A drone's electronics are wired on the bench, on this carrier, which then slides into the body through a round front opening of ⌀80. Datum: body axis; x sideways, y aft from the nose, z up, in mm.
- Rests at z −13.6 on beams with M3 inserts at (±25.5, 152.25), (±25.5, 213) and (±30, 296). Hole positions may differ by 0.3.
- Power board, 54 x 48: M3 holes 46 x 40 about y 182, underside at z −8. Its battery socket at y 164.5 is pulled upward with 40 N.
- Controller stack: M3 holes on a 30.5 square about y 296, underside at z −8.
- Four motor sockets, 11.6 x 5.2 x 9, at x ±30, y 285 and 307, mouths up at z 9.5; 30 N on each plug.
- A warm controller, 22 x 36, at (8, 236), tied down, and a transmitter, 22 x 30, at (−16, 236).
- A motor socket, 16 x 6 x 12, at the rear end, y 340.
- 50 needed a year.

Pulling the battery plug is the hard case. The screws on either side of it are 60.75 mm apart, and 40 N at y 164.5 bends the tray by up to 390 N mm. Beside the window under the power board only 4 mm of the 1.6 mm floor is left on each side; alone it would see over 100 MPa, and PA12 breaks near 48. A rail 1.6 mm wide and 6 high along each edge brings that to about 16 MPa.

The motor sockets stand in collars on both sides of the rear screws, 11 mm away, so their plugs' pull goes almost straight into the beam. Under the collars the holders are open toward the stack, for the soldered leads.

Posts of ⌀7.5 take the boards' M3 inserts. The screw holes are 3.6 mm, for the scatter between two prints. Windows save weight and let air reach the controllers from below. With so many posts and collars and only 50 a year, the tray is laser-sintered in PA12.

CAD program (build123d, mm):

```python
"""Board tray. A drawer: it carries all that is soldered together, is wired on the bench, and goes in through the nose.
The plugs' forces go through its two rails to the screws beside the sockets."""

from build123d import *

SIDES = (1, -1)  # left, right
RIB = 0.9
GLUE = 0.1
BOSS_D = 8
BOSS_H = 6
INSERT_L = 4  # heat-set inserts are 1 larger than their thread
CLEARANCE = {2: 2.3, 2.5: 2.8, 3: 3.3}
COARSE = {2.5: 3.1, 3: 3.6}  # ISO 273 coarse, for the tray's own screws, which stand far apart in two prints
LEAD_YS = (285, 307)
MOTOR_PLUG = (11.6, 5.2)
PLUG_L = 9
TRAY_Z, TRAY_T, POST_H = -12, 1.6, 4  # the tray's upper face
PAYLOAD_Y = 137
PAYLOAD_HOLES = 30.5
BEAM_W = 6
TRAY_W, BOARD_TRAY_Y, TRAY_RAIL = 58, (148, 340), (1.6, 6)
BOARD_BEAMS = (PAYLOAD_Y + PAYLOAD_HOLES / 2, 213, sum(LEAD_YS) / 2)  # ahead of the power board, behind it, and between the motors' sockets
BOARD_Z = TRAY_Z + POST_H
POWER_BOARD_Y = 182
POWER_HOLES = (46, 40)
STACK_Y = 296
STACK_HOLES = 30.5
LIFT_SOCKET_X, LIFT_SOCKET_Z, HOLDER_H = 30, 0.5, 6  # the motors' sockets stand beside the stack, with their backs at that height
TRAY_SCREW_XS = (25.5, 25.5, LIFT_SOCKET_X)  # two on each beam
PUSHER_ESC = (22, 36, 8)
PUSHER_ESC_X = 8
VIDEO_X = -16
COOLED_Y = 236
TIE_W, TIE_T, TIE_Y = 2.5, 1, 238
BASE = (Align.CENTER, Align.CENTER, Align.MIN)
CUT = Mode.SUBTRACT


def about(middle, size):
    return middle - size / 2, middle + size / 2


def grown(span, by):
    return min(span) - by, max(span) + by


def facing(point, way, across=None):
    """A place whose z points the given way."""
    return Location(Plane(origin=point, x_dir=across, z_dir=way))


def corners(size, z=0, x=0, y=0):
    return [Pos(x + i * size[0] / 2, y + j * size[1] / 2, z) for i in SIDES for j in SIDES]


def block(x, y, z, mode=Mode.ADD):
    with Locations((min(x), min(y), min(z))):
        Box(*(max(span) - min(span) for span in (x, y, z)), align=Align.MIN, mode=mode)


def posts(places, d, z0, z1, mode=Mode.ADD):
    with Locations(*places), Locations((0, 0, z0)):
        Cylinder(d / 2, z1 - z0, align=BASE, mode=mode)


def insert_holes(places, thread=3, depth=BOSS_H + 1, mode=Mode.ADD):
    """A heat-set insert's seat under each place, and room for the screw's tip."""
    posts(places, thread + 1, -INSERT_L - 0.5, 0, mode)
    posts(places, CLEARANCE[thread], -depth, 0, mode)


TRAY_SEATS = [Pos(side * x, y, TRAY_Z - TRAY_T) for x, y in zip(TRAY_SCREW_XS, BOARD_BEAMS) for side in SIDES]
LIFT_SOCKETS = [facing((side * LIFT_SOCKET_X, y, LIFT_SOCKET_Z + PLUG_L), (0, 0, 1), (0, side, 0)) for y in LEAD_YS for side in SIDES]
POWER_SEATS = corners(POWER_HOLES, BOARD_Z, y=POWER_BOARD_Y)
STACK_SEATS = corners((STACK_HOLES, STACK_HOLES), BOARD_Z, y=STACK_Y)

(y0, y1), (width, thick), (rail_w, rail_h) = BOARD_TRAY_Y, MOTOR_PLUG, TRAY_RAIL
floor, edge = TRAY_Z - TRAY_T, TRAY_W / 2
holder = (width + 2 * (GLUE + RIB), thick + 2 * (GLUE + RIB))
with BuildPart() as piece:
    with BuildSketch(Plane.XY.offset(TRAY_Z - TRAY_T)):
        with Locations((0, (y0 + y1) / 2)):
            RectangleRounded(TRAY_W, y1 - y0, 3)
        with Locations([(0, y) for y in LEAD_YS]):
            Rectangle(2 * LIFT_SOCKET_X + holder[1], holder[0])
        for x, y, size in ((0, POWER_BOARD_Y + 4.5, (36, 67)), (0, POWER_BOARD_Y, (50, 30)), (0, 264, (50, 20)), (0, STACK_Y, (50, 21)),
                           (0, STACK_Y, (21, 56)), (0, 320, (50, 7)), (PUSHER_ESC_X, COOLED_Y + 1, (14, 24)), (VIDEO_X, COOLED_Y + 1, (12, 22))):
            with Locations((x, y)):
                RectangleRounded(*size, 3, mode=CUT)
        with Locations([(PUSHER_ESC_X + side * (PUSHER_ESC[0] + TIE_T) / 2, TIE_Y) for side in SIDES]):
            Rectangle(TIE_T + 1, TIE_W + 1, mode=CUT)
    extrude(amount=TRAY_T)
    for side in SIDES:
        block((side * (edge - rail_w), side * edge), (y0 + 3, y1 - 3), (floor, floor + rail_h))
        block(about(side * LIFT_SOCKET_X, holder[1]), grown(LEAD_YS, -holder[0] / 2), (floor, floor + rail_h))
        for y in about(POWER_BOARD_Y, POWER_HOLES[1]):  # webs from the board's posts to the rail
            block((side * POWER_HOLES[0] / 2, side * edge), about(y, BEAM_W), (TRAY_Z, BOARD_Z))
    posts(TRAY_SEATS[:4], BOSS_D - 0.5, 0, rail_h)
    posts(POWER_SEATS + STACK_SEATS, BOSS_D - 0.5, -POST_H, 0)
    with BuildPart():  # a holder for each motor socket, open toward the stack under its collar
        with Locations(*LIFT_SOCKETS), Locations((0, 0, -PLUG_L)):
            block(about(0, holder[0]), about(0, holder[1]), (TRAY_Z - LIFT_SOCKET_Z, HOLDER_H))
            block(about(0, width + 2 * GLUE), about(0, thick + 2 * GLUE), (0, HOLDER_H), CUT)
            block(about(0, width - 1), (-holder[1], holder[1]), (TRAY_Z - LIFT_SOCKET_Z, 0), CUT)
    with BuildPart(mode=CUT):
        insert_holes(POWER_SEATS + STACK_SEATS)
        posts(TRAY_SEATS, COARSE[3], 0, rail_h)

result = piece.part
```
